This part holds two folding blades down on the rotating bell of a drone motor, and keeps the bell's top bearing in place. From the centre of the bell's top face, the blades pivot at x = ±44 mm on 14 mm sleeves with M8 bolts, which stand 13 mm high and sit 2 mm deep in the bell; the blade roots have an 18 mm radius and run on 36 mm wide, their middle lies 5.7 mm up, and they swing 105° each way. On each root, 10.9 mm up, lies a rubber washer, 22 mm across and 2.5 mm thick, which this part squeezes by 0.4 mm. M5 threads lie at y = ±33 mm, the bearing's 47 mm outer ring lies 3 mm down in a bore of the same size, and a fixed 22.2 mm tube may pass through the centre. Each blade pulls outward with 6 kN, rain and spray reach the bearing, and 320,000 are needed a year.

The bell takes most of the blades' pull, but each sleeve also wants to tip outward. Its top then pulls with about 6 × 6.7 / 14 = 2.9 kN. One plate across both sleeves lets the two pulls cancel. At a bolt hole, 3 mm of plate gives about 39 MPa.

I die-cast it in A380, since plate, collar and posts then come out as one piece, and drill only the holes.

The plate's underside rests on the sleeves, 13 mm up. Two 11 mm posts reach down to the bell for the M5 screws. The 46.7 mm collar centres in the bearing's bore and ends on its outer ring. It clears a blade root at 105° by about 1 mm. Its crown has a 26 mm opening, which leaves 1.9 mm round the fixed tube.

Two notches, 5 mm wide, cut the collar's foot and open 4 mm above the bell's face, so that the spin can throw water off the bearing. At rest up to 3 mm of water can stay on it, as the wall of its bore stands that high, and the bearing's seals must keep it out.

CAD program (OpenSCAD, mm):

```openscad
// Blade clamp. z counts from the motor's mounting face, so the bell's top face lies at z = 68.

$fn = 96;
eps = 0.01;

CLEAR = 5.5;  // clearance holes
TOP_BEARING = [25, 47, 12];  // 6005
TOP_BEARING_Z = 53;
BELL_TOP = 68;
BLADE_PIVOT = 44;
BLADE_ROOT_T = 10.4;
BLADE_WASHER = [14.2, 34, 0.5];
CLAMP_T = 3;
CLAMP_SCREW_Y = 33;
CLAMP_DRAIN = [5, 7];  // two notches in the clamp's collar let water off the top bearing: width, height
BLADE_SLEEVE = [8.2, 14, 15];
BLADE_PAD = [14.2, 22, 2.5];  // the PTFE-faced rubber washer that presses a blade onto its plain one
PAD_SQUEEZE = 0.4;

z = BELL_TOP + BLADE_ROOT_T + BLADE_WASHER[2] + BLADE_PAD[2] - PAD_SQUEEZE;
foot = TOP_BEARING_Z + TOP_BEARING[2];
collar = TOP_BEARING[1] / 2 - 0.15;
tip = BLADE_PIVOT + 15;

// The points of a rounded corner p = [x, y, radius] between its neighbours, moved inwards by inset.
function corner(before, p, after, inset) =
    let (
        a = atan2(p[1] - before[1], p[0] - before[0]),
        b = atan2(after[1] - p[1], after[0] - p[0]),
        turn = (b - a + 540) % 360 - 180,
        side = sign(turn),
        middle = a + turn / 2 + side * 90,
        reach = p[2] / cos(turn / 2),
        r = p[2] - side * inset,
        steps = ceil($fn * abs(turn) / 360)
    )
    p[2] == 0 ? [[p[0], p[1]]] : [
        for (i = [0 : steps])
            let (t = a + turn * i / steps - side * 90)
            [p[0] + reach * cos(middle) + r * cos(t),
             p[1] + reach * sin(middle) + r * sin(t)]
    ];

// An outline through corners [x, y, radius], listed anticlockwise; an inset needs every corner rounded.
function outline(corners, inset = 0) =
    let (n = len(corners))
    [for (k = [0 : n - 1])
        each corner(corners[(k + n - 1) % n], corners[k], corners[(k + 1) % n], inset)];

// The outline whose half at y > 0 is given.
function symmetric(corners) = concat(
    corners,
    [for (k = [len(corners) - 1 : -1 : 0]) [corners[k][0], -corners[k][1], corners[k][2]]]
);

// The outline stood on z = 0; it narrows by draft on its way to height.
module prism(corners, height, draft) {
    low = outline(corners);
    high = outline(corners, height * tan(draft));
    n = len(low);
    polyhedron(
        points = concat(
            [for (p = low) [p[0], p[1], 0]],
            [for (p = high) [p[0], p[1], height]]
        ),
        faces = concat(
            [[for (i = [0 : n - 1]) i]],
            [[for (i = [n - 1 : -1 : 0]) n + i]],
            [for (i = [0 : n - 1]) [i, n + i, n + (i + 1) % n]],
            [for (i = [0 : n - 1]) [i, n + (i + 1) % n, (i + 1) % n]]
        )
    );
}

module plate() {
    difference() {
        translate([0, 0, z])
            prism(symmetric([
                [tip, 14, 13],
                [24, 20, 10],
                [0, CLAMP_SCREW_Y + 10, 7],
                [-24, 20, 10],
                [-tip, 14, 13]
            ]), CLAMP_T, 3);
        translate([0, 0, z - eps])
            cylinder(r = collar - 1, h = CLAMP_T + 2 * eps, $fn = 192);
    }
}

module drain() {
    w = CLAMP_DRAIN[0] / 2;
    h = CLAMP_DRAIN[1];
    translate([0, 0, foot])
        rotate([90, 0, 0])
            linear_extrude(height = 2 * (collar + 2), center = true)
                polygon([
                    [-w - eps * tan(3), -eps],
                    [w + eps * tan(3), -eps],
                    [w - h * tan(3), h],
                    [-w + h * tan(3), h]
                ]);
}

module collar_ring() {
    difference() {
        rotate_extrude($fn = 192)
            polygon(outline([
                [collar - 2.2, foot, 0],
                [collar, foot, 0],
                [collar + 0.4, z, 0],
                [collar, z + 7, 3],
                [13, z + 7, 0],
                [13.2, z + 4, 0],
                [collar - 2.9, z + 4, 1]
            ]));
        drain();
    }
}

module screw_boss() {
    h = z - BELL_TOP + eps;
    translate([0, 0, BELL_TOP])
        cylinder(r1 = 11 / 2 - h * tan(2), r2 = 11 / 2, h = h);
}

// The upper jaw of both blades; its collar centres in the bell and holds the top bearing down.
module blade_clamp_casting() {
    plate();
    collar_ring();
    for (y = [-CLAMP_SCREW_Y, CLAMP_SCREW_Y])
        translate([0, y, 0])
            screw_boss();
}

module blade_clamp_holes() {
    top = z + CLAMP_T;
    for (x = [-BLADE_PIVOT, BLADE_PIVOT])
        translate([x, 0, z - eps])
            cylinder(d = BLADE_SLEEVE[0], h = CLAMP_T + 2 * eps);
    for (y = [-CLAMP_SCREW_Y, CLAMP_SCREW_Y])
        translate([0, y, BELL_TOP - eps])
            cylinder(d = CLEAR, h = top - BELL_TOP + 2 * eps);
}

difference() {
    blade_clamp_casting();
    blade_clamp_holes();
}
```
